First gear of a scrubbing drive in a window cleaning robot, 100,000 a year. It sits on a motor shaft of 2.3 mm that ends 6.3 mm from the motor's face; a boss takes up the first 2 mm. It drives an acetal gear of 60 teeth, module 0.5, 20° pressure angle, profile shift −0.35, whose axis is 17.25 mm away. That gear's teeth lie between 3.4 and 6.4 mm from the motor's face, and it can float by 0.2 mm. The motor runs at 7,500 rpm with 0.008 N m, and up to 0.014 N m when the robot jams. The gear case is closed and greased. The pinion must never slip on the plain round shaft.

A centre distance of 17.25 mm at module 0.5 leaves 69 teeth for the pair, so this gear has 9. So few teeth are badly undercut when cut to standard depth. A profile shift of +0.35 reduces that and matches the mate's −0.35. It also thickens the wall: the root is at 1.8 mm radius, which leaves 0.66 mm round the bore.

That thin wall has to hold a press fit for life, and moulded plastic would creep loose there. I choose free-cutting brass, turned and reamed from bar, then hobbed. The bore is 0.02 mm under the shaft, with a lead-in on the motor side.

The width is 3.5 mm. Pressed on flush with the shaft's end, the pinion covers 2.9 of the gear's 3 mm and stays 0.8 mm clear of the boss. The teeth carry 0.014 / 0.00225 = 6 N at the worst, which is light for brass.

The model, in CadQuery:

```python
"""Pinion. z = 0 is flush with the shaft's end, 6.3 mm from the motor's face, and +z points to the motor."""

import math
import cadquery as cq

PRESSURE_ANGLE = 20
SPUR_M = 0.5
PINION_TEETH = 9
SPUR_SHIFT = 0.35
PINION_BACKLASH = 0.02
METAL_PRESS = 0.02
PINION_W = 3.5
PAD_MOTOR = dict(d=27.7, length=37.8, cap=5.5, tabs=3.5, shaft=2.3, reach=6.3, boss=10, boss_h=2, screws=16, thread=2.5)


def polar(r, angle):
    return r * math.cos(math.radians(angle)), r * math.sin(math.radians(angle))


def teeth(module, count, shift=0.0, backlash=0.0):
    """An involute gear's outline, with a tooth on +x."""
    involute = lambda a: math.tan(a) - a
    angle = math.radians(PRESSURE_ANGLE)
    pitch_r = module * count / 2
    base_r, tip_r, root_r = pitch_r * math.cos(angle), pitch_r + module * (1 + shift), pitch_r - module * (1.25 - shift)
    half = (math.pi / 2 + 2 * shift * math.tan(angle)) / count - backlash / (2 * pitch_r)
    flank = [(r, math.degrees(half + involute(angle) - involute(math.acos(base_r / r)))) for r in (base_r, base_r + 0.45 * (tip_r - base_r), tip_r)]
    step, foot_angle = 360 / count, flank[0][1]
    gear = cq.Workplane("XY").moveTo(*polar(root_r, -foot_angle))
    for k in range(count):
        if k:
            gear = gear.lineTo(*polar(root_r, k * step - foot_angle))
        rise = [polar(r, k * step - a) for r, a in flank]
        fall = [polar(r, k * step + a) for r, a in reversed(flank)]
        gear = (
            gear.lineTo(*rise[0])
            .threePointArc(rise[1], rise[2])
            .lineTo(*fall[0])
            .threePointArc(fall[1], fall[2])
            .lineTo(*polar(root_r, k * step + foot_angle))
        )
    return gear.close()


PINION_BORE = PAD_MOTOR["shaft"] - METAL_PRESS

# A plain hole, with a lead-in at its mouth.
result = (
    teeth(SPUR_M, PINION_TEETH, SPUR_SHIFT, PINION_BACKLASH)
    .extrude(PINION_W)
    .faces(">Z")
    .workplane(origin=(0, 0, PINION_W))
    .cskHole(PINION_BORE, PINION_BORE + 2 * 0.2, 90)
)
```
